The shaft of a servo motor, 6,000 a year, turns at 3,525 rpm, passes 29 Nm at peak, and bears 770 N across the middle of its output end and 350 N pushing inward. All stations are behind the mounting face: the output end is 19 mm k6, from -40 to 0, with a 6 x 6 x 32 mm key and an M6 centre thread; ball bearings of 25 x 17 mm and 20 x 14 mm start at 8 and 134 mm, and the front one, fixed in the body, takes the thrust. Between them sits a rotor core with a 30 mm bore, from 40 to 124 mm, with a 4 mm disc at each end and a nose 3.95 mm wide and 1.5 mm high in its bore; behind them a 6 mm spacer and a resolver rotor, 12 mm in the bore with a 2.95 mm nose, from 154 to 171 mm, are clamped by an M12 x 1 nut.

One collar, 34 mm across and from 25 to 36 mm, settles the order of everything else. The front bearing comes against it from the front, and the first disc and the core from the rear. Behind it the diameters only fall: 30.02, 26, 20.01 and 12 mm.

The shaft is turned from C45 bar, and its seats are ground between centres, with reliefs 1.5 mm wide at the shoulders for the wheel. The smallest loaded diameter is the relief at the inner end of the 19 mm seat, 18.6 mm across. There 770 N × 20 mm gives 24 MPa in bending and 29 Nm gives 23 MPa in torsion, about 47 MPa combined, which C45 carries easily.

Inward thrust would pull the shaft out of the front bearing, so a round groove just in front of that bearing takes a 2 mm wire snap ring. The grooves for the two noses lie in line with the keyway, so all three are milled from one side.

The part in build123d (millimetres):

```python
"""Shaft."""

from collections import namedtuple
from math import radians, tan
from build123d import *

FRONT_BEARING_AT = 8
STACK_FROM, STACK = 40, 84
STACK_TO = STACK_FROM + STACK
REAR_BEARING_AT = 134
RESOLVER_AT = 154
LEAD_IN = 0.5
FOOT_R = 0.8
Bearing = namedtuple("Bearing", "bore outside width inner_land outer_land edge ball balls")
FRONT_BEARING = Bearing(25, 62, 17, 35, 50, 1.1, 11, 7)  # 6305
REAR_BEARING = Bearing(20, 47, 14, 28.6, 39, 1, 8, 8)  # 6204
BEARING_GRIP = 0.01  # k5 on the shaft
SNAP_WIRE, SNAP_AT = 2, FRONT_BEARING_AT - 0.75  # DIN 7993 A, against the corner radius of the inner ring
SHAFT_D, SHAFT_L, SHAFT_OVER = 19, 40, 0.01  # k6
CENTRE_MOUTH, CENTRE_THREAD = 9, 16
KEY_W, KEY_L, KEY_FROM, KEYWAY_DEPTH = 6, 32, 4, 3.5  # on the underside
KEYWAY_W = KEY_W - 0.02  # P9
COLLAR_D, CORE_SEAT_D, REAR_SHOULDER_D = 34, 30, 26
CORE_GRIP = 0.02
CORE_GROOVE_W, CORE_GROOVE_DEPTH = 4, 1.7  # a nose in each lamination runs in it
RESOLVER_GROOVE_W, RESOLVER_GROOVE_DEPTH = 3, 1.2  # and one in the resolver's rotor in this
DISC_T = 4
NUT_D = 12
SHAFT_TO, REAR_CENTRE_D = 179, 4
UNDERCUT_W, UNDERCUT_DEPTH = 1.5, 0.2
PITCH = {3: 0.5, 4: 0.7, 5: 0.8, 6: 1}
DRILLED_PAST = {3: 1.5, 4: 2.5, 5: 2.5, 6: 5}  # the tap drill beyond the thread
UNDER_TOP = (Align.CENTER, Align.CENTER, Align.MAX)


def level(z):
    return Plane.XY.offset(z)


def lathe_section(points, rounded=(), radius=FOOT_R):
    """A section of (radius, z) points, to be revolved about Z. rounded: the numbers of the corners that get a radius."""
    with BuildSketch(Plane.XZ) as section:
        Polygon(*points, align=None)
        if rounded:
            fillet([section.vertices().sort_by_distance((*points[k], 0))[0] for k in rounded], radius)
    return section.sketch


def tapped_hole(d, thread):
    """A blind hole down from z = 0: the thread at its major diameter, then the tap drill and its point."""
    core, depth = (d - PITCH[d]) / 2, thread + DRILLED_PAST[d]
    with BuildPart() as hole:
        revolve(lathe_section([(0, 0), (d / 2, 0), (d / 2, -thread), (core, -thread), (core, -depth), (0, -depth - core * tan(radians(20)))]), Axis.Z)
    return hole.part


FRONT_SHOULDER = FRONT_BEARING_AT + FRONT_BEARING.width
REAR_SEAT_TO = REAR_BEARING_AT + REAR_BEARING.width - 0.5
SHAFT_STEPS = [
    (SHAFT_D + SHAFT_OVER, -SHAFT_L, 0),
    (FRONT_BEARING.bore + BEARING_GRIP, 0, FRONT_SHOULDER),
    (COLLAR_D, FRONT_SHOULDER, STACK_FROM - DISC_T),
    (CORE_SEAT_D + CORE_GRIP, STACK_FROM - DISC_T, STACK_TO + DISC_T + 1),
    (REAR_SHOULDER_D, STACK_TO + DISC_T + 1, REAR_BEARING_AT),
    (REAR_BEARING.bore + BEARING_GRIP, REAR_BEARING_AT, REAR_SEAT_TO),
    (NUT_D, REAR_SEAT_TO, SHAFT_TO),
]
KEY_MID = KEY_FROM + KEY_L / 2 - SHAFT_L
RELIEFS = [(SHAFT_D, -UNDERCUT_W), (FRONT_BEARING.bore, FRONT_SHOULDER - UNDERCUT_W), (CORE_SEAT_D, STACK_FROM - DISC_T), (REAR_BEARING.bore, REAR_BEARING_AT), (NUT_D, REAR_SEAT_TO)]
NOSE_GROOVES = [(CORE_GROOVE_W, CORE_SEAT_D / 2 - CORE_GROOVE_DEPTH, STACK_FROM, STACK_TO + DISC_T + 1),
                (RESOLVER_GROOVE_W, NUT_D / 2 - RESOLVER_GROOVE_DEPTH, RESOLVER_AT, SHAFT_TO + 1)]


def shaft_points():
    """The shaft's outline as (radius, station), with a lead-in on every step."""
    points = []
    for d, start, end in SHAFT_STEPS:
        r = d / 2
        points += [(r - LEAD_IN, start), (r, start + LEAD_IN)] if start <= FRONT_SHOULDER else [(r, start)]
        points += [(r, end - LEAD_IN), (r - LEAD_IN, end)] if end > FRONT_SHOULDER else [(r, end)]
    return points


def ring(bore, outside, width, edge=0.0):
    with BuildPart() as part:
        with BuildSketch():
            Circle(outside / 2)
            Circle(bore / 2, mode=Mode.SUBTRACT)
        extrude(amount=width)
        if edge:
            chamfer(part.edges().filter_by(GeomType.CIRCLE), edge)
    return part.part


with BuildPart() as shaft:
    revolve(lathe_section([(0, -SHAFT_L), *shaft_points(), (0, SHAFT_TO)]), Axis.Z)
    with Locations(Plane((0, 0, -SHAFT_L), z_dir=(0, 0, -1))):
        add(tapped_hole(6, CENTRE_THREAD), mode=Mode.SUBTRACT)
        Cone(0, CENTRE_MOUTH / 2, CENTRE_MOUTH / 2 / tan(radians(30)), align=UNDER_TOP, mode=Mode.SUBTRACT)
    with Locations(level(SHAFT_TO)):
        Cone(0, REAR_CENTRE_D / 2, REAR_CENTRE_D / 2 / tan(radians(30)), align=UNDER_TOP, mode=Mode.SUBTRACT)
    with Locations(level(SNAP_AT)):
        Torus(FRONT_BEARING.bore / 2, SNAP_WIRE / 2, mode=Mode.SUBTRACT)
    for d, station in RELIEFS:
        with Locations(level(station)):
            add(ring(d - 2 * UNDERCUT_DEPTH, d + 1, UNDERCUT_W), mode=Mode.SUBTRACT)
    with BuildSketch(Plane((0, KEYWAY_DEPTH - SHAFT_D / 2, KEY_MID), x_dir=(0, 0, 1), z_dir=(0, -1, 0))):
        SlotOverall(KEY_L, KEYWAY_W)
    extrude(amount=KEY_W, mode=Mode.SUBTRACT)
    for width, floor, start, end in NOSE_GROOVES:
        with BuildSketch(Plane((0, -floor, (start + end) / 2), x_dir=(0, 0, 1), z_dir=(0, -1, 0))):
            SlotCenterToCenter(end - start, width)
        extrude(amount=width, mode=Mode.SUBTRACT)

result = shaft.part
```
